Each of the two unpowered rear wheels of a floor sweeper needs a centre for a bought solid rubber tyre, 200 x 50 mm, made for a 170 mm rim with a bead 174 mm across and 10 mm wide in its middle. It turns on a fixed 20 mm journal in two sealed bearings, 20 x 42 x 12 mm: measured from the tyre's inner face, the first starts at an axle shoulder at 4 mm, a 16 mm sleeve parts the inner rings, and a 24 mm washer with a screw closes the stack at 44 mm. The wheel carries 1,100 N and knocks from door sills at 80 rpm, a frame bracket stands 8 mm inside it, and 200 are wanted a year.

At 200 a year I turn the centre from aluminium 6061-T6 and pay for no casting pattern. The rim follows the tyre: 170 mm, with the 174 mm bead that keeps it from walking off.

The bearing seats are N7, because the outer rings turn under the load and must not creep. Between them the bore narrows to 36 mm, which leaves a shoulder for each outer ring, 16 mm apart like the inner ones. The outer seat runs on to the face, so the bearing sits 6 mm deep and the washer is sheltered.

A 4 mm recess inside and a 5 mm dish turned outside lighten the disc a little. The web is still 41 mm thick, far more than 1,100 N needs, and the part weighs 2.5 kg. I accept that for short machining. It is powder-coated with the seats masked.

The part in build123d (millimetres):

```python
"""Wheel centre."""

import math
from build123d import *

WHEEL_WIDTH = 50


def sheet_of(axis, level=0):
    """The sketch plane square to an axis. Its coordinates are y, z for "x"; x, z for "y"; x, y for "z"."""
    return {"x": Plane.YZ.offset(level), "y": Plane.XZ.offset(-level), "z": Plane.XY.offset(level)}[axis] if isinstance(axis, str) else axis.offset(level)


def path(points, closed=True):
    """Edges through (u, v) corners. (u, v, r) is rounded; (u, v, "arc") lies on an arc between its neighbours."""
    spots, count, runs = [Vector(p[0], p[1]) for p in points], len(points), []
    for i, (point, here) in enumerate(zip(points, spots)):
        kind = point[2] if len(point) > 2 else 0
        if kind == "arc":
            runs.append((spots[i - 1], here, spots[(i + 1) % count]))
        elif kind:
            back, on = (spots[i - 1] - here).normalized(), (spots[(i + 1) % count] - here).normalized()
            half = math.acos(back.dot(on)) / 2
            runs.append((here + back * kind / math.tan(half), here + (back + on).normalized() * (kind / math.sin(half) - kind), here + on * kind / math.tan(half)))
        else:
            runs.append((here,))
    edges = []
    for i, run in enumerate(runs):
        if len(run) == 3:
            edges.append(Edge.make_three_point_arc(*run))
        after = runs[(i + 1) % count][0]
        if (closed or i < count - 1) and (after - run[-1]).length > 1e-5:
            edges.append(Edge.make_line(run[-1], after))
    return edges


def sketch(axis, level, points):
    """A face on that plane, looking along the axis."""
    flat = Face(Wire(path(points)))
    return sheet_of(axis, level) * (flat if (flat.normal_at().Z > 0) != (axis == "y") else -flat)


def oblong(u0, u1, v0, v1, r=0):
    return [(u0, v0, r), (u1, v0, r), (u1, v1, r), (u0, v1, r)]


def edges_in(part, x=(-2000, 2000), y=(-2000, 2000), z=(-2000, 2000)):
    """The edges that lie wholly within those limits."""
    inside = lambda p: all(low - 0.01 <= v <= high + 0.01 for v, (low, high) in zip(p, (x, y, z)))
    return [edge for edge in part.edges() if all(inside(edge @ t) for t in (0, 0.5, 1))]


def lathe_outline(outside, inside=(), chamfer=0.5):
    """The half section, as r, z, of steps (diameter, from, to); each outside corner is chamfered."""
    bore = [(d / 2, z) for d, low, high in inside for z in (low, high)] or [(0, outside[0][1]), (0, outside[-1][2])]
    spots, outline = [Vector(p) for p in [(d / 2, z) for d, low, high in outside for z in (low, high)] + bore[::-1]], []
    for before, here, after in zip(spots[-1:] + spots, spots, spots[1:] + spots[:1]):
        sharp = here.X > 0 and (here - before).cross(after - here).Z > 0
        outline += [here + (other - here).normalized() * chamfer for other in (before, after)] if sharp else [here]
    return [(p.X, p.Y) for p in outline]


def half_section(outside, inside=(), chamfer=0.5):
    return sketch("y", 0, lathe_outline(outside, inside, chamfer))


def tube(outer, bore, low, high):
    return Solid.revolve(sketch("y", 0, oblong(bore / 2, outer / 2, low, high)), 360, Axis.Z)


WHEEL_CENTRE = [(170, 0, 20), (174, 20, 30), (170, 30, WHEEL_WIDTH)], [(150, 0, 4), (41.98, 4, 16), (36, 16, 32), (41.98, 32, WHEEL_WIDTH)]  # a bead keeps the tyre on; N7 seats for 6004 bearings
WHEEL_DISH, DISH_CHAMFER = (150, 58, 45, WHEEL_WIDTH), 0.5  # the recess between rim and hub

with BuildPart() as part:
    revolve(half_section(*WHEEL_CENTRE), Axis.Z)
    add(tube(*WHEEL_DISH), mode=Mode.SUBTRACT)
    chamfer([e for e in edges_in(part, z=(WHEEL_WIDTH, WHEEL_WIDTH)) if round(2 * e.radius) in WHEEL_DISH[:2]], DISH_CHAMFER)

result = part.part
```
